A survey drone stands on four legs that keep its instrument off the ground. Each leg is clamped at the top and wears a rubber foot.

- Top: a blind socket, 20.1 mm bore, that grips the last 30 mm and is squeezed by a collar.
- Bottom: a push-on rubber ferrule for 20 mm tube, with a 6 mm sole.
- From the socket's seat to the underside of the ferrule: 355.4 mm along the leg.
- The leg leans 22° from upright.
- Landing load: 150 N upward at the foot, which is 2 g on four legs at 30 kg.
- The rear pair stands near the exhaust and may reach about 90 °C behind its shield.
- A broken leg should be cheap to replace.
- 160 a year.

With the sole taken off, the leg is 355.4 - 6 = 349.4 mm long. Socket and ferrule set the outside at 20 mm, so the questions left are wall and material.

The lean makes this a bending problem. Below the socket about 325 mm are free, so the foot stands 325 x sin 22° = 122 mm to the side, and 150 N bends the leg with 18.3 N m. A 1 mm wall has a section modulus of 270 mm³, which would give 68 MPa if the leg stayed straight. In phenolic laminate it would not: that has a modulus of only about 7 GPa, and the load would push the foot another 46 mm outward. With a lever of 168 mm the moment would be 25 N m and the stress 93 MPa.

Phenolic laminate tube stands about 100 MPa cold. It stays sound at 90 °C, but is weaker there. So a laminate leg would have only 7% in hand when cold, and probably nothing in the hot rear pair. It would break if only two legs took the whole landing. A wall of 1.5 mm would bring the stress down to 60 MPa cold, but that does not save the rear pair: with some two thirds of strength and stiffness left at 90 °C, it would see about 69 MPa and stand 67.

The leg is therefore made of aluminium 6061-T6, in the same 20 x 1 mm tube. That is ten times as stiff, so the foot moves out only 3 mm, the lever is 125 mm and the stress 70 MPa. The metal yields at about 240 MPa and loses little of that at 90 °C. With the whole landing on two legs the lever is 129 mm and the stress 143 MPa, which it also stands. The price is 28 g more on each leg. Carbon would be lighter, but this is the piece that crews will break. Sawing stock tube to length and deburring its ends are the only operations: there are no holes, because the collar holds by friction, and a hole at the socket would weaken the worst section.

The model, in build123d:

```python
"""Leg."""

from math import cos, radians, sin
from build123d import *

ON = (Align.CENTER, Align.CENTER, Align.MIN)
ARM_Z = 362
PLATE_T = 2.5
HULL_GAP = 39
FLOOR_Z = ARM_Z - HULL_GAP / 2
BELLY_Z = FLOOR_Z - PLATE_T
LEG_D = 20
LEG_WALL = 1  # in aluminium 6061-T6; phenolic laminate would be too weak in the hot rear pair
SPLAY = 22
LEG_SEAT = 6
FOOT_SOLE = 6
FOOT_D = 31
FOOT_EDGE = 3
LEG_REACH = (BELLY_Z - FOOT_EDGE - (FOOT_D / 2 - FOOT_EDGE) * sin(radians(SPLAY))) / cos(radians(SPLAY)) + FOOT_EDGE
LEG_L = round(LEG_REACH - FOOT_SOLE - LEG_SEAT, 1)
d = LEG_D
wall = LEG_WALL
length = LEG_L

with BuildPart() as p:
    Cylinder(d / 2, length, align=ON)
    Cylinder(d / 2 - wall, length, align=ON, mode=Mode.SUBTRACT)

result = p.part
```
